- One of a pair inside arm 2 of a demolition robot. They stop the elbow before its cylinder can push it through dead centre, should the limit switch fail.
- Datum: the elbow pin; y along arm 2, z up, x from the middle.
- Arm 1's two side plates, 10 mm thick, are centred at x = ±57. At the stop angle each offers a flat edge 56 mm from the pin, facing 7.7° below y, and 100 mm long upward from the foot of that perpendicular.
- Arm 2 has a 6 mm cross wall with its near face at y = 92. It has an opening out to x = ±38, and a 10 mm rib behind it at x = ±57.
- Load: 13.2 kN m about the pin, shared by the pair.
- 400 a year.

The further from the pin the stop meets arm 1, the less force it takes. So its face covers the flat from 55 to 100 mm up, a mean lever of 77.5 mm. Each stop then carries 6.6 / 0.0775 = 85 kN.

Arm 1's edge is 10 mm thick, so the contact is 10 x 45 mm and sees 189 MPa, about half of what S355 bears. The block is 20 mm thick, twice the edge, so side play can't let the arm miss it.

It is a plain laser-cut block, welded to the cross wall at x = ±57. The force runs straight through the wall into the rib, where the 6 mm wall alone would bend. Its face slopes by 7.7° to meet the edge flat. That makes it 29 mm long at the bottom and 23 mm at the top. Its inner side stays 9 mm from the wall's opening.

CAD program (build123d, mm):

```python
"""Elbow stop. Backs up the elbow's switch: the end of arm 1 lands on it, so that cylinder 2 can't push the elbow through dead centre.
y and z are measured from the elbow pin; x = 0 is the middle of the block, which is welded in at x = 57 and x = -57."""

from math import acos, asin, atan2, cos, degrees, dist, radians, sin, tan
from build123d import *

ARM2_RANGE = (-128, -8)
ARM1_END = (715, 0)
ARM1_EAR = (752, 94)
ARM1_R = 56
ARM1_EAR_R = 45
LINK_T = 20
ELBOW_STOP = ARM2_RANGE[1] + 0.5
STOP_FACE = (55, 100)
GABLE_YS = (92, 1012)


def turned(point, angle, start=(0, 0)):
    """A pair turned by angle and carried to start."""
    c, s = cos(radians(angle)), sin(radians(angle))
    return start[0] + point[0] * c - point[1] * s, start[1] + point[0] * s + point[1] * c


def heading(a, b):
    return degrees(atan2(b[1] - a[1], b[0] - a[0]))


def outline(*corners):
    """A flat face through corners (u, v), or (u, v, radius) where they are rounded."""
    points, runs = [Vector(*c[:2]) for c in corners], []
    for k, corner in enumerate(corners):
        here = points[k]
        back, on = (points[k - 1] - here).normalized(), (points[(k + 1) % len(points)] - here).normalized()
        if len(corner) == 2:
            runs.append([here])
            continue
        half = acos(back.dot(on)) / 2
        leg, sag = corner[2] / tan(half), corner[2] / sin(half) - corner[2]
        runs.append([here + back * leg, here + (back + on).normalized() * sag, here + on * leg])
    return closed(runs)


def closed(runs):
    """The face inside corner points and three-point arcs, joined by straight lines."""
    edges = []
    for run, following in zip(runs, runs[1:] + runs[:1]):
        if len(run) == 3:
            edges.append(Edge.make_three_point_arc(*run))
        if (run[-1] - following[0]).length > 1e-5:
            edges.append(Edge.make_line(run[-1], following[0]))
    face = Face(Wire(edges))
    return face if face.normal_at().Z > 0 else -face


def across(face, x0, x1, mode=Mode.ADD, at=Location()):
    """Extrudes a side view (y, z) from x0 to x1."""
    return extrude(at * (Plane.YZ.offset(x0) * face), x1 - x0, mode=mode)


facing = heading(ARM1_END, ARM1_EAR) + degrees(asin((ARM1_R - ARM1_EAR_R) / dist(ARM1_END, ARM1_EAR))) - 90 - ELBOW_STOP
low, high = (turned((ARM1_R, z), facing) for z in STOP_FACE)
with BuildPart() as stop:
    across(outline(low, (GABLE_YS[0], low[1]), (GABLE_YS[0], high[1]), high), -LINK_T / 2, LINK_T / 2)

result = stop.part
```
